Twelve coils stand in a ring in a small servo motor, and this part connects them to the three supply cores, of 0.5 mm² each, at 200 V, 2.4 A continuous and 7.1 A peak. Seen along the motor's axis, two 0.4 mm wire tails, 1 mm apart, rise at 13.5 mm radius in every gap between coils, at 0°, 30° and so on; the frame's bore round the part is 33.4 mm, a rubber bush for the cores, 13 mm wide, hangs down to 15.2 mm above the axis at the top, and the rotor is pushed through the middle with a 15 mm bearing already on it. It rests on plastic insulators at the coils' ends, runs hot, and is needed 1,000 times a year.

Joining twelve coils by hand-twisted wires would invite mistakes, so an etched FR4 ring does it, 1 mm thick, with four copper layers that hold a ring for each phase.

- Each gap has one hole of 1.6 mm. Both neighbouring tails go into it: they span 1.4 mm, and one solder joint connects two coils, so 24 tails need only twelve joints.
- The outside is 32 mm, 0.7 mm clear of the frame all round. The bore is 16.5 mm and lets the 15 mm bearing through.
- At the top a flat at 15.1 mm passes under the bush with 0.1 mm to spare. Turned about the axis, the board fits in no other position, and so it also sets the stator's angle in the frame. Turned over it still fits, as its flat and holes are the same left and right, so the face that takes the cores must be marked U, V and W.
- Three 1 mm holes for the supply cores lie beneath that flat, at 4.8 mm left, middle and right. The middle one is set lower, clear of the coil hole above it.

The part in CadQuery (millimetres):

```python
"""Ring board."""

import math

import cadquery as cq

SLOTS = 12
RING_BOARD_D, RING_BOARD_BORE, RING_BOARD_T, RING_BOARD_FLAT = 32, 16.5, 1, 15.1  # the flat goes under the lead bush, and so clocks the stator
PAD_R, COIL_HOLE, LEAD_HOLE = 13.5, 1.6, 1
LEAD_PADS = ((-4.8, 12.6), (0, 11.2), (4.8, 12.6))  # U, V, W


def ring_board_outline():
    r = RING_BOARD_D / 2
    x = math.sqrt(r**2 - RING_BOARD_FLAT**2)
    return (
        cq.Workplane("XY")
        .moveTo(-x, RING_BOARD_FLAT)
        .threePointArc((0, -r), (x, RING_BOARD_FLAT))
        .close()
    )


board = (
    ring_board_outline()
    .extrude(RING_BOARD_T)
    .pushPoints([(0, 0)])
    .circle(RING_BOARD_BORE / 2)
    .cutBlind(RING_BOARD_T)
    .polarArray(PAD_R, 0, 360, SLOTS)
    .circle(COIL_HOLE / 2)
    .cutBlind(RING_BOARD_T)
    .pushPoints(LEAD_PADS)
    .circle(LEAD_HOLE / 2)
    .cutBlind(RING_BOARD_T)
)

result = board
```
